This is the start button of a robot vacuum cleaner, 100,000 a year. It lies flush in the top panel, whose face is 6 mm above the deck and whose hole is 37.6 mm across; heights count from the deck's top face, on the button's axis. The deck is 2 mm thick, with a 4.8 mm hole on the axis and a 3.2 mm hole 10 mm behind it. A return spring, 7 mm outside and 6.2 mm inside, stands on the deck and is 4 mm high at rest. Below the deck, a retainer with a 4.5 mm socket is screwed on by an ST2.2 × 6.5 screw, and its seat lies at −5.9 mm. A finger pushes the button down 0.7 mm in the middle. Pressed at its edge, it tilts by up to 3°, and that edge sinks 1.6 mm.

The button has to look like part of the panel, move freely and never turn. I mould it in ABS as a 2 mm cap, 36.5 mm across, which leaves about 0.6 mm of gap all round.

Its skirt stops 2.6 mm above the deck. An edge press takes 1.6 mm of that, so 1 mm remains. The gate sits on the skirt's lower edge, out of sight.

A central stem, 4.4 mm across at its tip, passes through the spring and the deck to the retainer's seat. It is cored to 1.75 mm for the screw, which also keeps the visible face above from sinking. If the core stopped 0.5 mm short of the cap, the plastic there would be up to 2.6 mm thick, and a faint sink would remain. So it runs on to 4.5 mm above the deck, which leaves 1.5 mm of cap over it. Where the stem's 1.5 mm wall meets the cap, the largest ball that fits into the plastic is then 2.1 mm across. A rib of 60% of the cap's thickness, which is usual behind a visible face, would make that 2.2 mm. A second pin, 2.6 mm across, enters the hole behind and stops rotation; its play of about 0.5 mm lets the button tilt. If it were solid, this pin would be 2.7 mm thick where it meets the 2 mm cap, and would leave a sink mark in the visible face. So it has a 1.4 mm core from its tip up to the cap's underside, which leaves a wall of 0.6 to 0.7 mm. Two curved marks, 0.35 mm deep, lie in the top face.

The model, in CadQuery:

```python
"""Button."""

import math
import cadquery as cq


def tan(a):
    return math.tan(math.radians(a))


MIDDLE = (0, 0)
height = 74
wall = 2
draft_least = 0.6
button_d = 36.5
mark_w, mark_rise, mark_pitch, mark_turn = 11, 1.6, 10, 45
small_pilot = 1.75
spigot_d = 4.4
small_head_h = 1.83
deck_z = 68
rib_t = 1.2
button_idle = 0.45
button_lift = 2.6
button_key = (0, 10)
board_t = 1.6
main_z = 44
tact_h = 13
retainer_z = main_z + board_t + tact_h + button_idle + small_head_h


def boss(spot, z0, z1, d, angle=draft_least):
    """A round boss, pin or core from z0 to z1, d across at z1."""
    h = abs(z1 - z0)
    cone = cq.Solid.makeCone(
        d / 2 + h * tan(angle),
        d / 2,
        h,
        cq.Vector(spot[0], spot[1], z0),
        cq.Vector(0, 0, math.copysign(1, z1 - z0)),
    )
    return cq.Workplane(obj=cone)


def cored(spot, z0, z1, d, lead=0):
    """The core of a drafted hole that opens at z0, d across at half its depth."""
    core = boss(spot, z0, z1, d - abs(z1 - z0) * tan(draft_least))
    if lead:
        core = core.union(boss(spot, z0, z0 + math.copysign(lead + 0.1, z1 - z0), d - 0.1, 45))
    return core


top, under, skirt = height - deck_z, height - deck_z - wall, button_lift
button = (
    cq.Workplane("XZ")
    .polyline([
        (0, top),
        (button_d / 2 - 0.08, top),
        (button_d / 2, skirt),
        (button_d / 2 - 1.5, skirt),
        (button_d / 2 - 1.58, under),
        (0, under),
    ])
    .close()
    .revolve(360, (0, 0, 0), (0, 1, 0))
    .edges("%CIRCLE")
    .edges("not <Z")
    .fillet(0.5)
)

# Two curved marks, sunk into the top
mark_r = ((mark_w / 2) ** 2 + mark_rise**2) / (2 * mark_rise)
mark_half = math.asin(mark_w / 2 / mark_r)


def mark_point(r, a):
    """A point r from the centre of the mark's arc, a from its middle."""
    return (r * math.sin(a), mark_rise / 2 - mark_r + r * math.cos(a))


outer, inner = mark_r + 1.1 / 2, mark_r - 1.1 / 2
mark = (
    cq.Workplane("XY", origin=(0, 0, top))
    .moveTo(*mark_point(outer, -mark_half))
    .threePointArc(mark_point(outer, 0), mark_point(outer, mark_half))
    .tangentArcPoint(mark_point(inner, mark_half), relative=False)
    .threePointArc(mark_point(inner, 0), mark_point(inner, -mark_half))
    .tangentArcPoint(mark_point(outer, -mark_half), relative=False)
    .close()
    .extrude(-0.35)
)
for y in (-mark_pitch / 2, mark_pitch / 2):
    button = button.cut(mark.translate((0, y, 0)).rotate((0, 0, 0), (0, 0, 1), mark_turn))

# Stem and key pin, both cored up to the cap or into it, so that its face doesn't sink
stem_z = retainer_z + rib_t - deck_z
button = (
    button
    .union(boss(MIDDLE, under, stem_z, spigot_d, angle=0.5))
    .cut(cored(MIDDLE, stem_z, under + 0.5, small_pilot, 0.3))
    .union(boss(button_key, under, -3, 2.6))
    .cut(cored(button_key, -3, under, 1.4))
)

result = button
```
